Please design the upper shell of a desk keyboard, which is also its palm rest. Datum: middle of the key field, on top of the switch plate; y rearwards, z up.

- Caps fill 380.2 x 113.5 mm, rims at z = 6.8.
- The plate, 390 x 133 x 1.2 mm, fits from below; M3 x 6 screws at x = ±36, ±108, ±180, y = ±62.
- The lower shell meets yours at z = -5. Its lip is 390.8 x 133.8 x 0.8 mm. Its M3 screws reach 6 mm in at x = ±66, ±198, y = -115.75 and 70.75.
- The circuit board's rear end bears at z = -5; M2 screws reach 4.4 mm in at x = ±9, y = 69.25. The USB socket between them needs 13.5 x 1.5 mm above the board.

Palms press with 100 N on at least 55 mm in front. Only keys may show on top. Limits: 460 x 220 mm, 0.9 kg. Sweaty hands; 500 a year.

Aluminium 6061 milled from plate suits 500 a year, since it needs no mould; anodising protects it from sweat. The shell is 417 x 195.5 mm and 13 mm thick. Its top at z = 8 stands 1.2 mm above the cap rims and hides them, and the 383 x 116.5 mm window leaves about 1.4 mm round the caps.

A 391 x 134 mm rebate takes the plate and the lip. All threads are blind and open downwards. Those for the plate are drilled 6.4 mm deep and leave a 1.6 mm skin.

The palm rest is 62 mm deep. Solid, the shell would weigh about 1.2 kg, so a 385 x 36 mm pocket from below brings it to 0.8 kg. The 3 mm roof that remains sees 17 MPa with 100 N on a 36 mm strip. Pocket corners have a 6 mm radius for the cutter, and outer edges are broken by 0.3 mm for the palms.

The part in FreeCAD (millimetres):

```python
"""Top case."""

import FreeCAD as App
import Part
from FreeCAD import Vector

WINDOW_L, WINDOW_W = 383, 116.5
WINDOW_R = 1.5  # a milled window has round corners
BORDER, WRIST_REST, CORNER_R, EDGE_BREAK = 17, 62, 0.5, 0.3
CASE_L = WINDOW_L + 2 * BORDER
FRONT, REAR = -WINDOW_W / 2 - WRIST_REST, WINDOW_W / 2 + BORDER
CASE_W, CASE_Y = REAR - FRONT, (REAR + FRONT) / 2
TOP_Z = 8
BOARD_TOP_Z = -5
SEAM_Z = BOARD_TOP_Z  # the board's tongue is screwed flat to the top case's seam face
POCKET_R = 6
REBATE_L, REBATE_W = 391, 134  # takes the plate and the bottom case's lip
WELL_L = 385
HOLLOW_W = 36
HOLLOW_Y = -90
HOLLOW_TOP_Z = 5
BAY_WALL = 2
PORT_L, PORT_RELIEF = 13.5, 1.5  # passes a USB-C plug body of 12.35 x 6.5 and clears the socket's legs
PLATE_THREAD, CASE_THREAD, BOARD_THREAD = (3, 2.5, 5.6, 6.4), (3, 2.5, 7, 8.5), (2, 1.6, 5.2, 6.4)
PLATE_SCREW_PITCH, PLATE_SCREW_Y, PLATE_SCREWS_A_SIDE = 72, 62, 6
CASE_SCREW_PITCH, CASE_SCREW_INSET, CASE_SCREWS_A_SIDE = 132, 4.5, 4
BOARD_SCREW_X, BOARD_SCREW_INSET = 9, 3  # one on each side of the USB socket
TONGUE_END = REAR - BAY_WALL - 1


def two_rows(count, pitch, front, rear):
    return [((i - (count - 1) / 2) * pitch, y) for y in (front, rear) for i in range(count)]


PLATE_SCREWS = two_rows(PLATE_SCREWS_A_SIDE, PLATE_SCREW_PITCH, -PLATE_SCREW_Y, PLATE_SCREW_Y)
CASE_SCREWS = two_rows(CASE_SCREWS_A_SIDE, CASE_SCREW_PITCH, FRONT + CASE_SCREW_INSET, REAR - CASE_SCREW_INSET)
BOARD_SCREWS = [(side * BOARD_SCREW_X, TONGUE_END - BOARD_SCREW_INSET) for side in (-1, 1)]
TAPPED = [(PLATE_THREAD, PLATE_SCREWS, 0), (CASE_THREAD, CASE_SCREWS, SEAM_Z), (BOARD_THREAD, BOARD_SCREWS, SEAM_Z)]


def rounded_block(length, width, radius, bottom, top, y=0):
    block = Part.makeBox(length, width, top - bottom, Vector(-length / 2, y - width / 2, bottom))
    upright = [e for e in block.Edges if abs(e.tangentAt(e.FirstParameter).z) > 0.9]
    return block.makeFillet(radius, upright)


def face_height(face):
    return face.CenterOfMass.z


def cylinders(diameter, height, places, z):
    return [Part.makeCylinder(diameter / 2, height, Vector(x, y, z)) for x, y in places]


case = rounded_block(CASE_L, CASE_W, CORNER_R, SEAM_Z, TOP_Z, CASE_Y)
case = case.makeChamfer(EDGE_BREAK, min(case.Faces, key=face_height).Edges)
case = case.cut(rounded_block(WINDOW_L, WINDOW_W, WINDOW_R, SEAM_Z, TOP_Z))
case = case.makeChamfer(EDGE_BREAK, max(case.Faces, key=face_height).Edges)
case = case.cut(rounded_block(REBATE_L, REBATE_W, POCKET_R, SEAM_Z, 0))
case = case.cut(Part.makeBox(PORT_L, CASE_W, PORT_RELIEF, Vector(-PORT_L / 2, 0, SEAM_Z)))
case = case.cut(rounded_block(WELL_L, HOLLOW_W, POCKET_R, SEAM_Z, HOLLOW_TOP_Z, HOLLOW_Y))
for (d, drill, tapped, drilled), places, z in TAPPED:
    case = case.cut(cylinders(d, tapped, places, z))
    case = case.cut(cylinders(drill, drilled, places, z))

result = case.removeSplitter()
Part.show(result)
```
